A sorting robot carries one parcel, up to 5 kg and 350 × 250 mm, on this part and tips it 60° towards −x, about an axis along y at x −150, 122 mm above the deck. It must hold the parcel while braking along y at 1.5 m/s², then let film bags slide off. All heights are above the deck, and x and y run from the robot's centre. It rests on a flat carrier at height 202 (x −112 to 162, y ±115) with M5 threads at x ±100, y ±88. Screw heads stand 2.8 mm above the carrier at x −62, −38 and −14, y ±78. The shell below is a 470 mm circle with flats at x ±205. Its top edge, rounded at a radius of 14 mm, lies at 186 along the flats and rises to 214 between y 160 and 196 at both ends. Stay within that outline and below 260. We need 1,000 a year, for indoor use.

The parcel must stay put along y and leave along x, so the floor is a trough: level for 270 mm, then rising at 16° to a height of 236 at both ends. Braking equals a slope of only 9°. The sides stay open.

A thousand a year pays for a two-plate mould, and ABS at 3 mm wall suits it. The lip follows the shell's humps and ends 1.5 mm above the level of its top along the flats; the mould parts along that same saddle.

Six beads, 3.2 mm high, run down the slope, so that bags touch less of the floor; they also stiffen it. Underneath, a grid of 1.8 mm ribs ends level at 202 and bears on the carrier. At 0.6 of the wall the ribs leave little sink, and they pass between the carrier's screw heads. The four screws sit in wells 9 mm deep, between the beads.

CAD program (FreeCAD, mm):

```python
"""Tray."""

import math

import FreeCAD as App
import Part
from FreeCAD import Vector

BODY_R, HALF_WIDTH, BLEND_R = 235, 205, 80
DECK_Z = 186
HUMP_Z = 214
HUMP_FOOT_Y, HUMP_TOP_Y, HUMP_R = 160, 196, 25
WALL = 3
RIB_T = 1.8
RIB_DRAFT = 0.5
TRAY_INSET, TRAY_GAP, TRAY_LAP, TRAY_DRAFT, TRAY_EDGE_R = 4, 1.5, 4, 3, 8
TRAY_Z, TRAY_END_Z, TRAY_FLAT_Y, TRAY_DISH_R = 214, 236, 146, 80
BEAD_L, BEAD_W, BEAD_H, BEAD_PITCH, BEADS, BEAD_TAPER = 330, 14, 3.2, 44, 6, 35
TRAY_RIB_Z, TRAY_RIB_XS, TRAY_RIB_YS = 202, (-150, -100, -50, 0, 50, 100, 150), (-132, -88, -44, 0, 44, 88, 132)
TRAY_SCREWS = [(x, y) for x in (-100, 100) for y in (-88, 88)]
WELL_D = 12
M5_HOLE = 5.5
FAR = 300  # beyond every piece
UP, DOWN = Vector(0, 0, 1), Vector(0, 0, -1)


def line(a, b):
    return Part.LineSegment(a, b).toShape()


def plan(inset, z):
    x = HALF_WIDTH - BLEND_R
    y = math.sqrt((BODY_R - BLEND_R) ** 2 - x ** 2)
    turn = math.degrees(math.atan2(y, x))
    side, end_r, blend_r = HALF_WIDTH - inset, BODY_R - inset, BLEND_R - inset
    return Part.Wire([
        line(Vector(side, -y, z), Vector(side, y, z)),
        Part.makeCircle(blend_r, Vector(x, y, z), UP, 0, turn),
        Part.makeCircle(end_r, Vector(0, 0, z), UP, turn, 180 - turn),
        Part.makeCircle(blend_r, Vector(-x, y, z), UP, 180 - turn, 180),
        line(Vector(-side, y, z), Vector(-side, -y, z)),
        Part.makeCircle(blend_r, Vector(-x, -y, z), UP, 180, 180 + turn),
        Part.makeCircle(end_r, Vector(0, 0, z), UP, 180 + turn, 360 - turn),
        Part.makeCircle(blend_r, Vector(x, -y, z), UP, 360 - turn, 360),
    ])


def slot(length, width, center):
    a, r = (length - width) / 2, width / 2
    return Part.Wire([
        line(center + Vector(-a, -r, 0), center + Vector(a, -r, 0)),
        Part.makeCircle(r, center + Vector(a, 0, 0), UP, -90, 90),
        line(center + Vector(a, r, 0), center + Vector(-a, r, 0)),
        Part.makeCircle(r, center + Vector(-a, 0, 0), UP, 90, 270),
    ])


def rectangle(length, width, center):
    a, b = length / 2, width / 2
    corners = [(-a, -b), (a, -b), (a, b), (-a, b), (-a, -b)]
    return Part.makePolygon([center + Vector(x, y, 0) for x, y in corners])


def tapered(profile, length, width, center, height, taper):
    """A slot or rectangle that narrows along its height; a negative height goes down."""
    inset = abs(height) * math.tan(math.radians(taper))
    return Part.makeLoft([
        profile(length, width, center),
        profile(length - 2 * inset, width - 2 * inset, center + Vector(0, 0, height)),
    ], True, True)


def tapered_disc(radius, center, depth, taper):
    """A round boss or well that narrows downwards."""
    return Part.makeCone(radius, radius - depth * math.tan(math.radians(taper)), depth, center, DOWN)


def trough(rows, radius):
    """All that lies under a profile (y, z) that is mirrored about y = 0 and runs from flank to flank."""
    points = [(-y, z) for y, z in rows[::-1]] + rows
    points += [(rows[-1][0], -FAR), (-rows[-1][0], -FAR), points[0]]
    face = Part.Face(Part.makePolygon([Vector(-FAR, y, z) for y, z in points]))
    body = face.extrude(Vector(2 * FAR, 0, 0))
    bends = [e for e in body.Edges if e.BoundBox.XLength > FAR and abs(e.CenterOfMass.y) < FAR - 1]
    return body.makeFillet(radius, bends)


def saddle(lift=0, shift=0):
    return trough([(HUMP_FOOT_Y + shift, DECK_Z + lift), (HUMP_TOP_Y + shift, HUMP_Z + lift), (FAR, HUMP_Z + lift)], HUMP_R)


def dish(lift=0):
    slope = (TRAY_END_Z - TRAY_Z) / (BODY_R - TRAY_INSET - TRAY_EDGE_R - TRAY_FLAT_Y)
    return trough([(TRAY_FLAT_Y, TRAY_Z + lift), (FAR, TRAY_Z + lift + slope * (FAR - TRAY_FLAT_Y))], TRAY_DISH_R - lift)


def drum(inset, z, draft, top, edge_r):
    """A drafted drum on the robot's plan, cut off by a trough, with its top edge rounded."""
    top_inset = inset + (FAR - z) * math.tan(math.radians(draft))
    body = Part.makeLoft([plan(inset, z), plan(top_inset, FAR)], True, True).common(top)
    # the rim: clear of the base, and not the bend lines that cross the roof along x
    rim = [e for e in body.Edges if e.BoundBox.ZMin > z + 1 and e.BoundBox.YLength > 0.1]
    return body.makeFillet(edge_r, rim)


def make_tray():
    """The gap that closes under it has no guard: the robots run on a fenced deck."""
    lip_z, under = DECK_Z + TRAY_GAP, TRAY_Z - WALL
    tray = drum(TRAY_INSET, lip_z - 1, TRAY_DRAFT, dish(), TRAY_EDGE_R)
    tray = tray.cut(drum(TRAY_INSET + WALL, lip_z - 1, TRAY_DRAFT, dish(-WALL), TRAY_EDGE_R - WALL))
    tray = tray.cut(saddle(TRAY_GAP, TRAY_LAP))  # the lip follows the shell's humps

    bead_ys = [(i - (BEADS - 1) / 2) * BEAD_PITCH for i in range(BEADS)]
    tray = tray.fuse([tapered(slot, BEAD_L, BEAD_W, Vector(0, y, TRAY_Z), BEAD_H, BEAD_TAPER)
                      for y in bead_ys]).removeSplitter()
    tray = tray.cut([tapered(slot, BEAD_L - WALL, BEAD_W - WALL, Vector(0, y, under), WALL - 0.4, BEAD_TAPER)
                     for y in bead_ys])

    rib_top = TRAY_Z - 0.2
    tray = tray.fuse([tapered(rectangle, RIB_T, 2 * TRAY_RIB_YS[-1], Vector(x, 0, rib_top), TRAY_RIB_Z - rib_top, RIB_DRAFT)
                      for x in TRAY_RIB_XS]).removeSplitter()
    tray = tray.fuse([tapered(rectangle, 2 * TRAY_RIB_XS[-1] + 50, RIB_T, Vector(0, y, rib_top), TRAY_RIB_Z - rib_top, RIB_DRAFT)
                      for y in TRAY_RIB_YS]).removeSplitter()

    # wells sink the screws under the parcel
    tray = tray.fuse([tapered_disc(WELL_D / 2 + WALL - 0.5, Vector(x, y, under), under - TRAY_RIB_Z, TRAY_DRAFT)
                      for x, y in TRAY_SCREWS]).removeSplitter()
    tray = tray.cut([tapered_disc(WELL_D / 2, Vector(x, y, TRAY_Z), TRAY_Z - TRAY_RIB_Z - WALL, TRAY_DRAFT)
                     for x, y in TRAY_SCREWS])
    tray = tray.cut([Part.makeCylinder(M5_HOLE / 2, TRAY_Z - TRAY_RIB_Z + 2, Vector(x, y, TRAY_RIB_Z - 1))
                     for x, y in TRAY_SCREWS])
    return tray.removeSplitter()


result = make_tray()
Part.show(result)
```
